At the front of a flatbed cart a sloping nose plate closes the underside, and a removable side skirt meets it at each end. This part joins nose, skirt and frame on one side. Datum: the point where the nose plate's rear face meets the underside of the frame's rim, x rearward, z up. The nose's rear face runs from there at 45 degrees down to (-178, -178). The rim continues rearward from x = 0. The skirt lies flat against this part's outer side; its front edge is at x = -185, its lower edge at z = -226, and it is held by M8 screws at (-2, -24) and (-160, -174). Someone may push the nose rearward with 500 N at its foot. Forty a year, indoors.

All three neighbours meet in one upright plane, so a flat plate does the job: laser-cut S235, welded to rim and nose, with two M8 threads for the skirt.

The front edge follows the nose's 45 degree rear face and then drops straight to z = -221, which keeps it 5 mm inside the skirt's lower edge. The top edge runs 90 mm along the rim. If one cheek took the whole push, the bending there would be 500 N x 178 mm / 13.5 cm³ = 7 MPa, so strength does not set the thickness. The threads do: 10 mm gives an M8 eight turns, and no nut has to be held behind the skirt.

Behind the nose the plate slopes back up to a 60 mm deep heel, since nothing needs carrying there. The threads are tapped after welding.

CAD program (FreeCAD, mm):

```python
"""Nose cheek, drawn flat: X points rearward, Y up (the brief's z), and the thickness lies along Z. The brief's datum is at X = -989.9, Y = 459."""

import FreeCAD as App
import Part
from FreeCAD import Vector
from math import cos, radians, sin, tan

PLATE = 6
LUG_T = 10
DECK_Z = 510
UNDER_DECK = DECK_Z - PLATE
RIM = (45, 45, 3)  # box tubes: width, height, wall
RIM_Z = UNDER_DECK - RIM[1]
SKIRT_STEP_Z = 233
NOSE_X, NOSE_Z, NOSE_ANGLE = -1175, 281, 45
NOSE_SCREWS = [(-992, 435), (-1150, 285)]
SLOPE_T, CHEEK_BACK, CHEEK_FOOT = 5, 900, 60


def tand(angle):
    return tan(radians(angle))


def outline(corners):
    """A polygon through (x, y) or (x, y, corner radius)."""
    points = [Vector(c[0], c[1], 0) for c in corners]
    starts, ends, arcs = [], [], []
    for i, corner in enumerate(corners):
        p = points[i]
        if len(corner) == 2:
            starts.append(p)
            ends.append(p)
            continue
        r = corner[2]
        to_last = (points[i - 1] - p).normalize()
        to_next = (points[(i + 1) % len(points)] - p).normalize()
        half = to_last.getAngle(to_next) / 2
        start = p + to_last * (r / tan(half))
        end = p + to_next * (r / tan(half))
        middle = p + (to_last + to_next).normalize() * (r / sin(half) - r)
        starts.append(start)
        ends.append(end)
        arcs.append((i, Part.Arc(start, middle, end).toShape()))
    arcs = dict(arcs)
    edges = []
    for i in range(len(corners)):
        if i in arcs:
            edges.append(arcs[i])
        edges.append(Part.LineSegment(ends[i], starts[(i + 1) % len(corners)]).toShape())
    return Part.Face(Part.Wire(edges))


def nose_x(z):
    return NOSE_X + (z - NOSE_Z) * tand(NOSE_ANGLE)


e = -1
edge_x = nose_x
foot_z = NOSE_Z
angle = NOSE_ANGLE
screws = NOSE_SCREWS

low, back = SKIRT_STEP_Z + 5, e * SLOPE_T / cos(radians(angle))
tip = edge_x(foot_z) - back
profile = outline([(tip, low, 3), (tip, foot_z), (edge_x(RIM_Z) - back, RIM_Z), (e * CHEEK_BACK, RIM_Z), (e * CHEEK_BACK, RIM_Z - CHEEK_FOOT, 10), (tip - e * CHEEK_FOOT, low, 10)])
part = profile.extrude(Vector(0, 0, LUG_T))
for x, y in screws:
    part = part.cut(Part.makeCylinder(4, LUG_T + 2, Vector(x, y, -1)))

result = part
Part.show(result)
```
